The pressure housing of a tilting sensor head is a cylinder lying across the vehicle, for 30 bar outside. Two lids close it, their flanges 192 mm apart: each plug is 202.5 mm in diameter for its first 10.5 mm, then 200.9 mm with a 3.5 mm O-ring, 26 mm long in all, and held by four radial M4 screws at 45° to the heading, 7 mm from the end. Round the rim, in degrees above the heading, go a sonar (M24 x 1.5, 39 mm seat) at -84 and a camera (M24 x 1.5, 32 mm seal) at 18, both central; a lamp socket (M12 x 1, 19 mm flange) at 18, 58 mm to port; and at 150 a test plug (M10 x 1, 18 mm flange), 14 mm to starboard, and a 16 mm anode on M4, 14 mm to port. An outer shell leaves a radius of 179 mm. Yearly need: 300.

Round seal seats and 30 bar suggest a turned tube; 6061-T6 machines well and is anodised against the sea.

The outside is 212 mm. The bore is 201 mm where the O-rings seal, which leaves a 5.5 mm wall and 3 x 106 / 5.5 = 58 MPa of hoop stress. The middle 56 mm is bored only to 190.5 mm. Its 10.75 mm wall gives the M24 threads about 8 mm of length and makes up for their holes.

Each mouth is eased to 202.6 mm for 11 mm. The O-ring passes the screw holes there without touching them, then a ramp squeezes it into the seat. The sea pushes each lid with 95 kN onto the drum's end face, at 38 MPa; the countersunk M4 screws only keep the lids on ashore.

The five rim fittings get flat milled seats, each just deeper than the curve falls away over its width: 2.5 mm for the sonar, 1.8 for the camera and 0.8 for the small ones.

The model, in CadQuery:

```python
"""Drum. The head's pressure housing

The solid's origin is the middle of its axis: z runs to port, x along the heading and y down.
"""

import math
import cadquery as cq

SIDES = (-1, 1)  # starboard, port
HEAD_SUNK = 0.2  # a countersunk head lies so far under the face
EASED, RAMP_L, RAMP_PLAY = 1.6, 2.2, 0.5
PROUD = 2.5  # the cutters start so far outside the drum

DIAGONALS = (45, 135, 225, 315)
DRUM_D, DRUM_SEAT, DRUM_BORE, DRUM_BAND, LID_Y = 212, 201, 190.5, 28, 100
LID_FLANGE = 4
LID_RAMP = 14.5
CAMERA_ANGLE, SONAR_ANGLE, LAMP_Y = 18, -84, 58
SONAR_SPOT, CAMERA_SPOT, LAMP_SPOT, ANODE_SPOT = (40, 2.5), (34, 1.8), (20, 0.8), (17, 0.8)
SERVICE_ANGLE, SERVICE_Y = 150, 14  # the drum's vacuum test plug and its anode


def outward(angle, r, z=0):
    """A plane on the head's rim, angle above its heading."""
    x, y = math.cos(math.radians(angle)), -math.sin(math.radians(angle))
    return cq.Plane(origin=(r * x, r * y, z), xDir=(0, 0, 1), normal=(x, y, 0))


DRUM_END = LID_Y - LID_FLANGE
DRUM_MOUTH, DRUM_RAMP = DRUM_SEAT + EASED, LID_Y - LID_RAMP - RAMP_PLAY

# The turned drum, with a 20 degree ramp from each mouth to its sealing diameter
drum = (
    cq.Workplane("XZ")
    .polyline([
        (DRUM_D / 2, -DRUM_END),
        (DRUM_D / 2, DRUM_END),
        (DRUM_MOUTH / 2, DRUM_END),
        (DRUM_MOUTH / 2, DRUM_RAMP),
        (DRUM_SEAT / 2, DRUM_RAMP - RAMP_L),
        (DRUM_SEAT / 2, DRUM_BAND),
        (DRUM_BORE / 2, DRUM_BAND),
        (DRUM_BORE / 2, -DRUM_BAND),
        (DRUM_SEAT / 2, -DRUM_BAND),
        (DRUM_SEAT / 2, -DRUM_RAMP + RAMP_L),
        (DRUM_MOUTH / 2, -DRUM_RAMP),
        (DRUM_MOUTH / 2, -DRUM_END),
    ])
    .close()
    .revolve(360, (0, 0, 0), (0, 1, 0))
)
drum = drum.faces("<Z or >Z").edges(cq.selectors.RadiusNthSelector(-1)).chamfer(0.4)
drum = drum.faces("<Z or >Z").edges(cq.selectors.RadiusNthSelector(0)).chamfer(0.5)

# Spot-faced ports for the sonar, the camera, the lamp and the vacuum test plug
for angle, z, d, depth, (spot, spot_depth) in [
    (SONAR_ANGLE, 0, 24, 12, SONAR_SPOT),
    (CAMERA_ANGLE, 0, 24, 12, CAMERA_SPOT),
    (CAMERA_ANGLE, LAMP_Y, 12, 6, LAMP_SPOT),
    (SERVICE_ANGLE, -SERVICE_Y, 10, 11, LAMP_SPOT),
]:
    drum = drum.copyWorkplane(cq.Workplane(outward(angle, DRUM_D / 2 + PROUD, z))).cboreHole(
        d, spot, spot_depth + PROUD, depth + PROUD
    )

# The anode's seat: a blind M4 thread that ends in the drill's point
ANODE_TAP, ANODE_THREAD = 4, 6.9
ANODE_DRILL, ANODE_DEPTH = 3.3, 8.1
spot, spot_depth = ANODE_SPOT
anode_seat = (
    cq.Workplane("XZ")
    .polyline([
        (0, PROUD),
        (spot / 2, PROUD),
        (spot / 2, -spot_depth),
        (ANODE_TAP / 2, -spot_depth),
        (ANODE_TAP / 2, -ANODE_THREAD),
        (ANODE_DRILL / 2, -ANODE_THREAD),
        (ANODE_DRILL / 2, -ANODE_DEPTH),
        (0, -ANODE_DEPTH - 0.3 * ANODE_DRILL),
    ])
    .close()
    .revolve(360, (0, 0, 0), (0, 1, 0))
)
anode_place = outward(SERVICE_ANGLE, DRUM_D / 2, SERVICE_Y).location
drum = drum.cut(cq.Workplane(obj=anode_seat.val().moved(anode_place)))

# Countersunk M4 screws that hold the lids
LID_SCREW_D, LID_SCREW_SINK = 4.5, 2.24 * 4 + 2 * HEAD_SUNK
for side in SIDES:
    for angle in DIAGONALS:
        place = outward(angle, DRUM_D / 2 + PROUD, side * (LID_Y - 11))
        drum = drum.copyWorkplane(cq.Workplane(place)).cskHole(
            LID_SCREW_D, LID_SCREW_SINK + 2 * PROUD, 90, 7 + PROUD
        )

result = drum
```
